Please draw the large gear in the first stage of a robot's turning drive. It sits on the hollow centre gear of a bought reducer. Heights count from the reducer's output face.

The centre gear offers a shoulder at 8 mm, 166 mm across, a neck of 120.02 mm above it, and six M8 threads on a 146 mm circle. A ball bearing, 120 x 150 x 16, is pressed on the same neck, its inner ring starting at 35. The motor's pinion has 18 teeth of module 2.5 and 20°, spans 7 to 33, and stands 155 mm off the axis. The casting above leaves a room 278 mm wide and 37 high.

The reducer, 36 to 1, gives 12 250 N m at its peak. The gear runs in grease, both ways, with frequent stops. It must come off again for service. 200 a year.

A centre distance of 155 mm at module 2.5 asks for 124 teeth in all, so this wheel has 106. Its tips reach 270 mm, inside the 278 mm room. At the peak, with a fifth lost to friction, it carries 12 250 / 36 / 0.8 = 425 N m, or 3.2 kN at the teeth; over a 25 mm face that is about 130 N per mm. Frequent stops wear soft flanks, so it is 16MnCr5: turned, hobbed, case-hardened, then ground in the bore.

The bore is 120.04 mm, a close slide on the neck, and centres the wheel. Six M8 screws drive it by friction. At 20 kN each they hold 1.3 kN m. Their heads are sunk 9 mm, because the bearing sits just above.

A narrow hub, 128 mm across, rises 2 mm over the teeth and touches only the bearing's inner ring. For service the bearing comes off first, because it covers the screws' sockets. Thin hooks reach under its outer ring, through the 2 mm over the teeth; they pull through its balls, so a new bearing goes on afterwards. Then the screws come out, and three plain 8 mm holes, just outside the shoulder, take a puller's hooks, which grip in the 8 mm under the wheel.

The part in CadQuery (millimetres):

```python
"""Turntable wheel."""

import math
import cadquery as cq

CLEARANCE = {8: 9}
COUNTERBORE = {8: 15}

BEARING_BORE = 120  # bearing 6824
WHEEL_CIRCLE = 146
PULLER_CIRCLE = 180
TEETH = 106  # of the wheel on its centre gear

WHEEL_LOW = 8
WHEEL_HIGH = 33
WHEEL_PLAY, WHEEL_SCREWS, WHEEL_SINK = 0.04, 6, 9
CENTRE_BEARING_LOW = 35
MAIN_MODULE = 2.5

PRESSURE_ANGLE, BACKLASH = 20, 0.15
WHEEL_HUB = 4


def tip_radius(module, count):
    return module * (count / 2 + 1)


def tooth_gap(module, count, low, high):
    """What the hob takes from a blank; the gap lies on +x."""
    pitch, pressure = module * count / 2, math.radians(PRESSURE_ANGLE)
    base, root, out = pitch * math.cos(pressure), pitch - 1.25 * module, tip_radius(module, count) + 0.2

    def flank(r, way):
        roll = math.acos(min(base / r, 1))
        half = (math.pi * module / 2 + BACKLASH) / (2 * pitch) - (math.tan(pressure) - pressure) + (math.tan(roll) - roll)
        return r * math.cos(half), way * r * math.sin(half)

    foot = max(base, root + 0.22 * module)
    middle = (foot + out) / 2
    return (
        cq.Workplane("XY", origin=(0, 0, low))
        .moveTo(*flank(foot, 1))
        .threePointArc(flank(middle, 1), flank(out, 1))
        .lineTo(out + 1, 0)
        .lineTo(*flank(out, -1))
        .threePointArc(flank(middle, -1), flank(foot, -1))
        .threePointArc((root - 0.05, 0), flank(foot, 1))
        .close()
        .extrude(high - low)
    )


# The wheel on a hollow reducer's centre gear; its hub stops the bearing's inner ring.
r = tip_radius(MAIN_MODULE, TEETH)
bore = (BEARING_BORE + WHEEL_PLAY) / 2
hub = BEARING_BORE / 2 + WHEEL_HUB
edge, tooth_edge, hub_fillet = 0.5, 1, 0.8

blank = (
    cq.Workplane("XZ")
    .moveTo(bore + edge, WHEEL_LOW)
    .lineTo(r - tooth_edge, WHEEL_LOW)
    .lineTo(r, WHEEL_LOW + tooth_edge)
    .lineTo(r, WHEEL_HIGH - tooth_edge)
    .lineTo(r - tooth_edge, WHEEL_HIGH)
    .lineTo(hub + hub_fillet, WHEEL_HIGH)
    .tangentArcPoint((hub, WHEEL_HIGH + hub_fillet), relative=False)
    .lineTo(hub, CENTRE_BEARING_LOW)
    .lineTo(bore + edge, CENTRE_BEARING_LOW)
    .lineTo(bore, CENTRE_BEARING_LOW - edge)
    .lineTo(bore, WHEEL_LOW + edge)
    .close()
    .revolve(360, (0, 0), (0, 1))
)

top = cq.Workplane("XY", origin=(0, 0, WHEEL_HIGH))

# wheel screws
piece = (
    blank.copyWorkplane(top)
    .polarArray(WHEEL_CIRCLE / 2, 0, 360, WHEEL_SCREWS)
    .cboreHole(CLEARANCE[8], COUNTERBORE[8], WHEEL_SINK)
)

# puller holes
piece = piece.copyWorkplane(top).polarArray(PULLER_CIRCLE / 2, 30, 360, 3).hole(8)

gap = tooth_gap(MAIN_MODULE, TEETH, WHEEL_LOW, WHEEL_HIGH).val()
gaps = [gap.rotate((0, 0, 0), (0, 0, 1), (k + 0.5) * 360 / TEETH) for k in range(TEETH)]

result = piece.cut(cq.Workplane("XY").newObject(gaps))
```
